A high-voltage winding and its rectifier board are cast in resin in this cup, poured from above under vacuum. Zero is the core leg's axis at the cup's underside.

- Core, earthed: a 17 mm round leg passes up through the cup. Yokes 17 mm wide run toward +y, below z = 0 and above z = 50. The lower one must not swing.
- Primary winding on its tube: 31 mm across, at y = 46.
- Bobbin, round the leg: 38 mm across, 40 mm tall, bore 22.7 mm at the foot with 0.5° draft. Its copper starts at 13 mm radius and reaches 19 kV.
- Board: 50 x 38 mm, centred at y = -39, wire ends 1.2 mm below it. Resin must flow underneath.
- Four M4 standoffs: x = ±33.5, y = 4 and -50; washers 9 mm.
- Next module: keep short of y = -65.5.

It carries the 0.24 kg core and about 170 cm³ of resin and parts. Dry indoor air; 4,000 a year.

The cup is mould, insulator and bracket in one. At 4,000 a year a small injection mould pays, and PBT-GF30 V0 insulates, resists flame and is stiff enough for the screwed ears.

A central tube keeps resin off the core leg. Its bore narrows from 18.4 to 17.5 mm, and its 2 mm wall leaves the bobbin 0.15 mm all round. The bore gets an earthed graphite coat of about 1 kΩ per square. The stress there is 19/(9.2 x ln(13/9.2)) = 6 kV/mm, and air between bore and core would break down at about 3. The coat must not be a metal paint, since it closes a turn round the leg, and the flux drives 155 V / 27 turns = 5.7 V round it. Graphite makes that turn about 1.15 kΩ, which takes 0.03 W; metal paint would short the transformer and burn.

At 49 mm tall, the cup clears the upper yoke by 1 mm. The outer wall thins from 2.5 mm at the floor to 1.7 mm at the rim, since both faces have 0.5° draft. The inside is 52 mm wide, 1 mm clear of the board on each side.

Two ribs lift the board 5 mm for the resin. Two keys below hold the yoke with 0.25 mm a side. The ears, 11 mm wide, seat the 9 mm washers at least 0.5 mm clear of the wall.

CAD program (build123d, mm):

```python
"""Cup."""

from build123d import *

M4_CLEAR = 4.5
LEG_D = 17
DRAFT = 0.5
CUP_R, CUP_END, CUP_CORNER, CUP_H, CUP_WALL, CUP_FLOOR = 26, 59, 4, 49, 2.5, 2.5
CUP_BORE, CUP_TUBE = 9.2, 11.2  # radii at the floor
EAR_X, EAR_YS, EAR_W = 33.5, (4, -50), 11
RIB_X, RIB_W, RIB_L, RIB_H = 13.5, 1.5, 30, 5
KEY_X, KEY_Y, KEY_L, KEY_H = (LEG_D + RIB_W) / 2 + 0.25, 15, 20, 4
DOUBLER_Y = -39


def cup_plan(wall=0):
    with BuildSketch() as plan:
        with Locations((0, -CUP_END - wall)):
            Rectangle(2 * (CUP_R + wall), CUP_END + wall, align=(Align.CENTER, Align.MIN))
        Circle(CUP_R + wall)
        fillet(plan.vertices().group_by(Axis.Y)[0], CUP_CORNER + wall)
    return plan.sketch


def cup_room(level):
    """The cup's inside, from its floor up to a level."""
    with BuildPart() as room:
        with BuildSketch(Plane.XY.offset(CUP_FLOOR)):
            add(cup_plan())
        extrude(amount=level - CUP_FLOOR, taper=-DRAFT)
        with BuildSketch(Plane.XY.offset(CUP_FLOOR)):
            Circle(CUP_TUBE)
        extrude(amount=CUP_H, taper=DRAFT, mode=Mode.SUBTRACT)
        fillet(room.faces().sort_by(Axis.Z)[0].outer_wire().edges(), 1)
        with BuildSketch(Plane.XY.offset(CUP_FLOOR)):  # ribs that carry the doubler
            with Locations((-RIB_X, DOUBLER_Y), (RIB_X, DOUBLER_Y)):
                Rectangle(RIB_W, RIB_L)
        extrude(amount=RIB_H, taper=1, mode=Mode.SUBTRACT)
    return room.part


with BuildPart() as cup:
    extrude(cup_plan(CUP_WALL), CUP_H, taper=DRAFT)
    with BuildSketch():
        with Locations([(0, y) for y in EAR_YS]):
            SlotCenterToCenter(2 * EAR_X, EAR_W)
    extrude(amount=CUP_FLOOR, taper=1)
    with BuildSketch():  # keys on both sides of the lower yoke
        with Locations((-KEY_X, KEY_Y), (KEY_X, KEY_Y)):
            Rectangle(RIB_W, KEY_L)
    extrude(amount=-KEY_H, taper=1)
    add(cup_room(CUP_H), mode=Mode.SUBTRACT)
    with BuildSketch():
        Circle(CUP_BORE)
    extrude(amount=CUP_H, taper=DRAFT, mode=Mode.SUBTRACT)
    with Locations([(s * EAR_X, y) for s in (-1, 1) for y in EAR_YS]):
        Hole(M4_CLEAR / 2)

result = cup.part
```
